This is the fixed body of a cycloidal robot reducer, 1,500 a year; heights run from its joint with the input housing, positive toward the output. The housing offers a 160 H7 recess 13.5 mm deep and two M8 screws on a 175 mm circle, entering 18.5 mm; the host's seat, 190 mm across at height 24, has a 160 H7 bore at least 14 mm deep and sixteen M8 bolts on that same circle, while the driven link bears on a turning face at height 55. Inside go two bearing rings of 145 × 14 mm with facing sides at 1.5 and 23.5, forty 6 × 21.9 mm pins on radius 66 between them, discs sweeping to radius 65.5, and a 150 × 7 mm output seal; the body takes 2,060 N m in a stop and 1,670 N m of tilt, and must hold grease at 0.5 bar.

The pins press on half-round grooves and the bearings need stiff seats, so I choose ductile iron. Sand casting gives the flanged ring at this volume with little metal to turn away.

A 22 mm wide land separates the bearing seats and carries the grooves. Its 131.4 mm bore lies 0.3 mm inside the pin centres, so each groove wraps just past half a pin, and it still clears the discs by 0.2 mm. The bearing rings close the groove ends.

Seats of 144.97 mm press on the 145 mm rings. Seats and rear pilot are ground in one holding, and the grooves are reamed from those seats with 0.015 mm left on a side. Reaming alone cannot place them closely enough for the discs, so a gear grinder then takes them to 6 H5, within a position zone of 0.005 mm from the seats. Each groove has a 0.3 mm lead-in for its pin.

The 13 mm rear pilot carries an O-ring groove. The flange is 24 mm thick, with sixteen 9 mm bolt holes and two M8 threads midway between neighbours. Beyond the 14 mm pilot for the host, the nose is relieved to 159.5 mm and holds the seal.

CAD program (CadQuery, mm):

```python
"""Ring case."""

import cadquery as cq

EDGE, LEAD = 1, 0.5  # chamfers on outer edges, and on seats and holes
TIGHT = 0.03  # a bore under the ring that is pressed into it
RELIEF_W, RELIEF = 2, 0.4  # run-out groove at a ground shoulder
CLEAR = {6: 6.6, 8: 9, 10: 11}
FLANGE_D = 190
CASE_FLANGE_T, PILOT_D, PILOT_H, NOSE_D, NOSE_H = 24, 160, 14, 159.5, 10
CASE_H = CASE_FLANGE_T + PILOT_H + NOSE_H
MOUNT_PCD, CASE_SCREW, CASE_SCREW_ANGLE = 175, 8, 78.75
MOUNT_HOLES = 16
REAR_PILOT_D = PILOT_D - 0.02
REAR_PILOT_H = 13
ORING_D = 157
ORING_GROOVE_W = 2.65
ORING_Z = -6.5
LAND_D, LAND_LOW, LAND_W = 131.4, 1.5, 22  # the land that carries the pin grooves
PINS = 40
PIN_D = 6
PIN_R = 66
MAIN = (115, 145, 14)
OUTPUT_SEAL = (135, 150, 7)
SEAL_SUNK = 0.5
MAIN_SEAT = MAIN[1] - TIGHT

LAND_TOP = LAND_LOW + LAND_W
SEAL_FLOOR = CASE_H - SEAL_SUNK - OUTPUT_SEAL[2]
PIN_EDGE = 0.3


def plain_ring(bore, outside, width, z):
    return cq.Workplane("XY", origin=(0, 0, z)).circle(outside / 2).circle(bore / 2).extrude(width)


shoulder = CASE_FLANGE_T + PILOT_H
profile = [
    (MAIN_SEAT / 2, -REAR_PILOT_H + LEAD),
    (MAIN_SEAT / 2 + LEAD, -REAR_PILOT_H),
    (REAR_PILOT_D / 2 - EDGE, -REAR_PILOT_H),
    (REAR_PILOT_D / 2, -REAR_PILOT_H + EDGE),
    (REAR_PILOT_D / 2, 0),
    (FLANGE_D / 2, 0),
    (FLANGE_D / 2, CASE_FLANGE_T),
    (PILOT_D / 2, CASE_FLANGE_T),
    (PILOT_D / 2, shoulder),
    (NOSE_D / 2, shoulder),
    (NOSE_D / 2, CASE_H),
    (OUTPUT_SEAL[1] / 2 + LEAD, CASE_H),
    (OUTPUT_SEAL[1] / 2, CASE_H - LEAD),
    (OUTPUT_SEAL[1] / 2, SEAL_FLOOR),
    (MAIN_SEAT / 2 + LEAD, SEAL_FLOOR),
    (MAIN_SEAT / 2, SEAL_FLOOR - LEAD),
    (MAIN_SEAT / 2, LAND_TOP),
    (LAND_D / 2, LAND_TOP),
    (LAND_D / 2, LAND_LOW),
    (MAIN_SEAT / 2, LAND_LOW),
]
case = cq.Workplane("XZ").polyline(profile).close().revolve(360, (0, 0, 0), (0, 1, 0))

for z in (LAND_LOW - RELIEF_W, LAND_TOP):
    case = case.cut(cq.Workplane("XY", origin=(0, 0, z)).circle(MAIN[1] / 2 + RELIEF).extrude(RELIEF_W))
case = case.cut(plain_ring(PILOT_D - 2 * RELIEF, FLANGE_D, RELIEF_W, -RELIEF_W))
case = case.cut(plain_ring(ORING_D, PILOT_D + 2 * EDGE, ORING_GROOVE_W, ORING_Z - ORING_GROOVE_W / 2))

# the half-round pin grooves, with a lead-in for the pins
land_face = cq.Workplane(cq.Plane(origin=(0, 0, LAND_LOW), xDir=(1, 0, 0), normal=(0, 0, -1)))
case = (
    case.copyWorkplane(land_face)
    .polarArray(PIN_R, 0, 360, PINS)
    .cskHole(PIN_D, PIN_D + 2 * PIN_EDGE, 90)
)

flange_face = cq.Workplane("XY", origin=(0, 0, CASE_FLANGE_T))
case = (
    case.copyWorkplane(flange_face)
    .polarArray(MOUNT_PCD / 2, 0, 360, MOUNT_HOLES)
    .hole(CLEAR[CASE_SCREW])
)
case = (
    case.copyWorkplane(flange_face)
    .polarArray(MOUNT_PCD / 2, CASE_SCREW_ANGLE, 360, 2)
    .hole(CASE_SCREW)
)

result = case
```
